Design the floor pan of a 16 kg bench sample changer. Datum: the pan's underside, below the disc's axis; x to the rear, y to the left. The cover's sides stand 377.6 apart outside it, with M4 screws at x −128 and 218, 9.5 up. The rear panel's inner face is at x 296.5, M4 at y ±60 and ±170, same height. M4 from below: posts at (−66,−46), (−66,128), (278,−46), (260,128), the first carrying most of the disc; front brackets at x −222.5 and −209.5, y ±172.8; splash wall at (150,−82), (276,−82). M3 from below: supply, 74 × 62 about (130,135); pump at (205,−172), (205,−124). Board standoffs: x −190 and −90, y 0 and ±95. M4 earth stud: (225,160). The pump bay, x 130 to 295, y −187 to −94, can leak 0.6 L/min, which must get out. Cooling air enters beside the supply. Rubber feet take M4 screws. 200 a year.

A laser-cut and bent pan in 1.5 mm galvanised sheet needs no tool at 200 a year and no paint.

Both sides and the rear turn up 20 mm. That stiffens the floor and gives the cover and rear panel's screws something to enter: clinch nuts in 5.4 mm holes. The corners stay open, so each flange bends freely. The front strip is flat and 367.6 wide, for the front brackets to stand on.

Four feet near the corners would leave the disc's post on unsupported sheet, so a fifth goes at (−44,−46), 22 mm from it.

Three 10 mm holes drain the pump bay. Under 2 mm of water they pass 1.8 × 3π × 0.010 × 0.002^1.5 = 15 mL/s, or 0.9 L/min, more than the leak. Seven 40 × 4 slots let air in beside the supply. The M4 screws of posts, wall and front brackets get 5 mm holes, which take up the errors of bent parts.

The part in FreeCAD (millimetres):

```python
"""Base."""

import math

import FreeCAD as App
import Part
from FreeCAD import Vector

CLEAR = {3: 3.4, 4: 4.5}
CLINCH_HOLE = 5.4
STANDOFF_HOLE = 4.2
SKIN_T = 1.2
SHEET_T = 1.5
BEND_R = 1.5
CASE_W = 380
CASE_BOTTOM_Z = 12
SEAM_X = -200
SIDE_SCREW_X, SIDE_SCREW_Z = (-128, 218), 21.5
INNER_Y = CASE_W / 2 - SKIN_T
BASE_FRONT_X, BASE_FLANGE_H = -230, 20
FEET = [*[(x, y) for x in (-165, 270) for y in (-160, 160)], (-44, -46)]
REAR_X = 298
REAR_IN_X = REAR_X - SHEET_T
REAR_SCREW_Y = (-170, -60, 60, 170)
WALL_Y = -94
WALL_SCREWS = [(x, WALL_Y + 12) for x in (150, 276)]
LEAK_HOLE = 10
LEAK_HOLE_X = (150, 200, 250)
VENT = (40, 4)
VENT_PITCH = 9
BASE_VENT = (20, 140)
FRONT_BRACKET_X = -216
FRONT_SCREW_PITCH, FRONT_SCREW_IN = 13, 16
POSTS = [(-66, -46), (-66, 128), (278, -46), (260, 128)]
PUMP_X = 205
PUMP_Y = -148
PUMP_MOUNT_Y = 24
SUPPLY_AT, SUPPLY_HOLES = (130, 135), (74, 62)
EARTH_AT = (225, 160)
MAIN_PCB_AT = (-140, 0)
MAIN_PCB_HOLES = [(x, y) for x in (-50, 50) for y in (-95, 0, 95)]
PX = Vector(1, 0, 0)
PY = Vector(0, 1, 0)
PZ = Vector(0, 0, 1)


def grid(pitch_x, pitch_y, about=(0, 0)):
    return [(about[0] + i * pitch_x / 2, about[1] + j * pitch_y / 2) for i in (-1, 1) for j in (-1, 1)]


FRONT_SCREWS = [(FRONT_BRACKET_X + i * FRONT_SCREW_PITCH / 2, s * (INNER_Y - FRONT_SCREW_IN)) for s in (-1, 1) for i in (-1, 1)]
PUMP_MOUNTS = [(PUMP_X, PUMP_Y + s * PUMP_MOUNT_Y) for s in (-1, 1)]
MAIN_STANDOFFS = [(MAIN_PCB_AT[0] + x, MAIN_PCB_AT[1] + y) for x, y in MAIN_PCB_HOLES]


def bent_section(points, t, radii, place):
    """The section of a bent sheet: one face runs through the points, the metal lies to its left, radii are the inner ones.

    Every bend is a right angle to the left.
    """
    line = [Vector(x, y, 0) for x, y in points]
    ways = [(b - a).normalize() for a, b in zip(line, line[1:])]
    left = [Vector(-w.y, w.x, 0) for w in ways]
    mitres = [left[0], *(a + b for a, b in zip(left, left[1:])), left[-1]]
    other = [p + m * t for p, m in zip(line, mitres)]
    outline = line + other[::-1]
    rounding = [0, *(r + t for r in radii), 0, 0, *radii[::-1], 0]

    corners = []
    for k, (p, r) in enumerate(zip(outline, rounding)):
        u = (outline[k - 1] - p).normalize()
        v = (outline[(k + 1) % len(outline)] - p).normalize()
        corners.append((p + u * r, p + (u + v) * (r * (1 - math.sqrt(0.5))), p + v * r))

    edges = []
    for k, (corner, r) in enumerate(zip(corners, rounding)):
        if r:
            edges.append(Part.Arc(*corner).toShape())
        edges.append(Part.LineSegment(corner[2], corners[(k + 1) % len(corners)][0]).toShape())
    face = Part.Face(Part.Wire(edges))
    face.Placement = place
    return face


def hole(radius, point, way=PZ):
    """A cutter that runs through the whole part, both ways from the point."""
    reach = 600
    return Part.makeCylinder(radius, 2 * reach, point - way * reach, way)


def slot(length, width, x, y):
    """A cutter for a slot along x through the floor."""
    r, h, z = width / 2, length / 2 - width / 2, -1
    wire = Part.Wire([
        Part.LineSegment(Vector(x - h, y - r, z), Vector(x + h, y - r, z)).toShape(),
        Part.Arc(Vector(x + h, y - r, z), Vector(x + h + r, y, z), Vector(x + h, y + r, z)).toShape(),
        Part.LineSegment(Vector(x + h, y + r, z), Vector(x - h, y + r, z)).toShape(),
        Part.Arc(Vector(x - h, y + r, z), Vector(x - h - r, y, z), Vector(x - h, y - r, z)).toShape(),
    ])
    return Part.Face(wire).extrude(PZ * (SHEET_T + 2))


side_x0, side_x1, rear_w = SEAM_X + 2, REAR_IN_X - 4, 2 * (INNER_Y - 5)
yz = App.Placement(Vector(side_x0, 0, 0), App.Rotation(PY, PZ, PX))
xz = App.Placement(Vector(0, rear_w / 2, 0), App.Rotation(PX, 90))
sides = bent_section([(-INNER_Y, BASE_FLANGE_H), (-INNER_Y, 0), (INNER_Y, 0), (INNER_Y, BASE_FLANGE_H)], SHEET_T, [BEND_R] * 2, yz).extrude(PX * (side_x1 - side_x0))
rear = bent_section([(BASE_FRONT_X, 0), (REAR_IN_X, 0), (REAR_IN_X, BASE_FLANGE_H)], SHEET_T, [BEND_R], xz).extrude(PY * -rear_w)
base = sides.fuse(rear).removeSplitter()

cutters = [hole(CLINCH_HOLE / 2, Vector(x, y, 0)) for x, y in FEET]
cutters += [hole(CLINCH_HOLE / 2, Vector(x, 0, SIDE_SCREW_Z - CASE_BOTTOM_Z), PY) for x in SIDE_SCREW_X]
cutters += [hole(CLINCH_HOLE / 2, Vector(0, y, SIDE_SCREW_Z - CASE_BOTTOM_Z), PX) for y in REAR_SCREW_Y]
cutters += [hole(CLEAR[4] / 2 + 0.25, Vector(x, y, 0)) for x, y in POSTS + WALL_SCREWS + FRONT_SCREWS]
cutters += [hole(CLEAR[3] / 2, Vector(x, y, 0)) for x, y in grid(*SUPPLY_HOLES, SUPPLY_AT) + PUMP_MOUNTS]
cutters += [hole(STANDOFF_HOLE / 2, Vector(x, y, 0)) for x, y in MAIN_STANDOFFS]
cutters.append(hole(2, Vector(*EARTH_AT, 0)))
cutters += [hole(LEAK_HOLE / 2, Vector(x, PUMP_Y, 0)) for x in LEAK_HOLE_X]  # they pass the pump's whole flow under 2 mm of head
cutters += [slot(*VENT, BASE_VENT[0], BASE_VENT[1] + i * VENT_PITCH) for i in range(-3, 4)]

result = base.cut(cutters)
Part.show(result)
```
